- The base of a two-blade folding propeller, on top of a motor.
- Datum: the motor's axis on the motor's flat top; x runs through both blade pins.
- Motor: four M3 threads 14 mm from the axis, at 60, 120, 240 and 300 degrees, and a central head 11 mm across and 2 mm high for centring.
- Blade pins: hardened, 6 m6, at x = +26 and -26 mm, fixed in this piece. A top plate has round seats for their upper ends with only 0.06 mm of play, and any top must fit.
- Two 6 mm posts, 11.7 mm high, at x = +11 and -11 mm carry the top plate, each clamped by an M4 screw from above.
- A spring washer 12 mm across presses round each pin with 27 N. Blade roots, 10 mm thick, sweep 0.7 mm above this piece.
- Each blade pulls up to 2.0 kN; lift 118 N.
- 3,600 a year.

The pins' distance decides the process. I laser-cut the outline and the centre hole from 6 mm 6061-T6, then drill, tap and ream the other holes on the mill in one set-up, with the pin bores held to a position of 0.025 mm. The finished plate is anodised.

The bores are reamed to 5.98 mm, so the pins press in. The arms round them are 17 mm wide: room for the 12 mm washer, and (17 - 6) × 6 = 66 mm² beside the pin. A blade pulls at 0.7 + 5 = 5.7 mm above this plate, about midway to the top plate, so each plate takes about 1.0 kN: 15 MPa of tension here. This plate can't hold a pin alone. The whole 2.0 kN would give 30 MPa of tension and, on a lever of 5.7 + 3 = 8.7 mm, 17.4 N m of bending. Over 11 × 6² / 6 = 66 mm³ that is 264 MPa more, 294 MPa in all, above the alloy's yield of about 275 MPa. So the motor must never run without the top plate. The play in its seats leaves part of that bending here: before the series, a propeller must run at full speed and its pin bores be measured for widening.

The middle is a 38 mm disc, which surrounds the four motor screws. They are countersunk, because a blade root passes only 0.7 mm above. The 11.2 mm centre hole fits over the motor's head. Two M4 threads at 11 mm take the post screws. Fillets of 3 mm join arms and disc, so the blades' pull meets no sharp corner.

The part in CadQuery (millimetres):

```python
"""Hub plate."""

import math
import cadquery as cq

SHAFT_HEAD_D = 11
HUB_T = 6
HUB_SCREW_R = 14
HUB_DISC = 38
PIVOT_R = 26
POST_R = 11
PIVOT_D = 6


def polar(r, angle):
    return r * math.cos(math.radians(angle)), r * math.sin(math.radians(angle))


HUB_SCREWS = [polar(HUB_SCREW_R, angle) for angle in (60, 120, 240, 300)]


def hub_blank():
    return (
        cq.Workplane("XY")
        .circle(HUB_DISC / 2)
        .extrude(HUB_T)
        .union(cq.Workplane("XY").slot2D(2 * PIVOT_R + 17, 17).extrude(HUB_T))
        .edges("|Z")
        .filter(lambda e: 1 < abs(e.Center().x) < HUB_DISC / 2 - 1)
        .fillet(3)
        .faces(">Z")
        .workplane(origin=(0, 0, 0))
        .hole(SHAFT_HEAD_D + 0.2)
    )


result = (
    hub_blank()
    .faces(">Z")
    .workplane(origin=(0, 0, 0))
    .pushPoints([(POST_R, 0), (-POST_R, 0)])
    .hole(4)
    .faces(">Z")
    .workplane(origin=(0, 0, 0))
    .pushPoints([(PIVOT_R, 0), (-PIVOT_R, 0)])
    .cskHole(PIVOT_D - 0.02, PIVOT_D + 0.6, 90)
    .faces(">Z")
    .workplane(origin=(0, 0, 0))
    .pushPoints(HUB_SCREWS)
    .cskHole(3.4, 6.8, 90)
)
```
